Design the fitting that joins a drone's tubular arm to its body, 3,000 a year, for outdoor use. The arm is an aluminium tube of 40 mm outside diameter and 1 mm wall that stands square on a flat body face and runs on through it; with the tube's axis as datum, the face reaches 34 mm up, 31 mm down and 35 mm to each side, less a corner rounding that takes up to 5 mm, and has three M4 threads behind it on a 53 mm circle, one of them straight above the axis. A rotor 726 mm out from the face lifts with up to 155 N, and the next fitting on the tube begins 85 mm out.

Lift bends the joint with 155 N x 0.726 m = 113 N m. If the flange tips about its upper edge, the two lower screws carry nearly all of it, about 1.3 kN each.

The flange is 62 mm across, which just fits the face below the axis, and 4 mm thick. At the sides it overruns the flat by up to 1 mm, but the corner rounding has fallen away by only about 0.05 mm there, and the flange seats on the rest. Each lower screw bends it over the 4.5 mm to the sleeve: about 150 MPa on a 14 mm width. The 7 mm screw heads leave room for only a 0.6 mm fillet at that corner, so I choose 7075-T6 for the notch.

The sleeve is 44 mm outside and the socket 50 mm long. Its 40.3 mm bore leaves a glue line of 0.15 mm. Three holes of 4.1 mm take blind rivets as a backup to the bond, two at the sides and one below. The part is round, so it is turned from thick tube and then drilled in a jig.

The part in build123d (millimetres):

```python
"""Arm socket."""

import math
from typing import NamedTuple
from build123d import *

class Bore(NamedTuple):
    """A drilled hole: mouth, direction, diameter, depth, tapped depth, and whether it is reamed."""
    at: tuple
    along: tuple
    d: float
    depth: float
    thread: float = 0
    reamed: bool = False


def sin(degrees):
    return math.sin(math.radians(degrees))


def cos(degrees):
    return math.cos(math.radians(degrees))


def tan(degrees):
    return math.tan(math.radians(degrees))


def polar(r, degrees, z=0):
    return (r * cos(degrees), r * sin(degrees), z)


PX = (1, 0, 0)
PY = (0, 1, 0)
NY = (0, -1, 0)
DOWN = (0, 0, -1)
CUT = Mode.SUBTRACT
PITCH = {3: 0.5, 4: 0.7, 5: 0.8, 6: 1, 10: 1, 30: 1.5}
BOND = 0.3  # play of a bonded tube in its socket: a glue line of 0.15
LEAD = 0.5  # lead-in chamfer
ARM_D = 40
FLANGE_D, FLANGE_T, FLANGE_PCD = 62, 4, 53
FLANGE_BOLTS = [polar(FLANGE_PCD / 2, a)[:2] for a in (90, 210, 330)]
SLEEVE_D = 44
SOCKET_L = 50
ARM_BORE = ARM_D + BOND
ARM_SOCKET = [(ARM_BORE / 2 + LEAD, 0), (FLANGE_D / 2, 0), (FLANGE_D / 2, FLANGE_T - LEAD), (FLANGE_D / 2 - LEAD, FLANGE_T),
              (SLEEVE_D / 2, FLANGE_T, 0.6), (SLEEVE_D / 2, SOCKET_L - LEAD), (SLEEVE_D / 2 - LEAD, SOCKET_L),
              (ARM_BORE / 2 + LEAD, SOCKET_L), (ARM_BORE / 2, SOCKET_L - LEAD), (ARM_BORE / 2, LEAD)]
RIVET_HOLE = 4.1
SOCKET_LOCKS = [(36, PY, SLEEVE_D / 2), (36, NY, SLEEVE_D / 2), (44, DOWN, SLEEVE_D / 2)]


def rounded(points, radii, close=False):
    """Lines through the points, with an arc of the given radius at each corner."""
    points, ends = [Vector(p) for p in points], []
    for k, (p, r) in enumerate(zip(points, radii)):
        if not r:
            ends.append((p, None, p))
            continue
        back, on = (points[k - 1] - p).normalized(), (points[(k + 1) % len(points)] - p).normalized()
        half = back.get_angle(on) / 2
        ends.append((p + back * (r / tan(half)), p + (back + on).normalized() * (r / sin(half) - r), p + on * (r / tan(half))))
    edges = []
    for k, (start, middle, end) in enumerate(ends):
        if middle is not None:
            edges.append(Edge.make_three_point_arc(start, middle, end))
        following = ends[(k + 1) % len(ends)][0]
        if (close or k < len(ends) - 1) and (following - end).length > 1e-6:
            edges.append(Edge.make_line(end, following))
    return edges


def outline(corners):
    """A face from corners (x, y) or (x, y, radius)."""
    face = Face(Wire(rounded([c[:2] for c in corners], [c[2] if len(c) > 2 else 0 for c in corners], close=True)))
    return face if face.normal_at().Z > 0 else -face


def rod(at, along, d, length, mode=Mode.ADD):
    with Locations(Plane(at, z_dir=along)):
        Cylinder(d / 2, length, align=(Align.CENTER, Align.CENTER, Align.MIN), mode=mode)


def drill(holes):
    for h in holes:
        rod(h.at, h.along, h.d - PITCH[h.d] if h.thread else h.d, h.depth, CUT)
        if h.thread:
            rod(h.at, h.along, h.d, h.thread, CUT)


def lock_holes(locks):
    return [Bore(tuple(Vector(x, 0, 0) + Vector(way) * r), tuple(-Vector(way)), RIVET_HOLE, 6) for x, way, r in locks]


def arm_socket_holes():
    return lock_holes(SOCKET_LOCKS) + [Bore((0, y, z), PX, 4.5, FLANGE_T + 1) for y, z in FLANGE_BOLTS]


with BuildPart() as socket:
    with BuildSketch(Plane.ZX):
        add(outline(ARM_SOCKET))
    revolve(axis=Axis.X)
    drill(arm_socket_holes())

result = socket.part
```
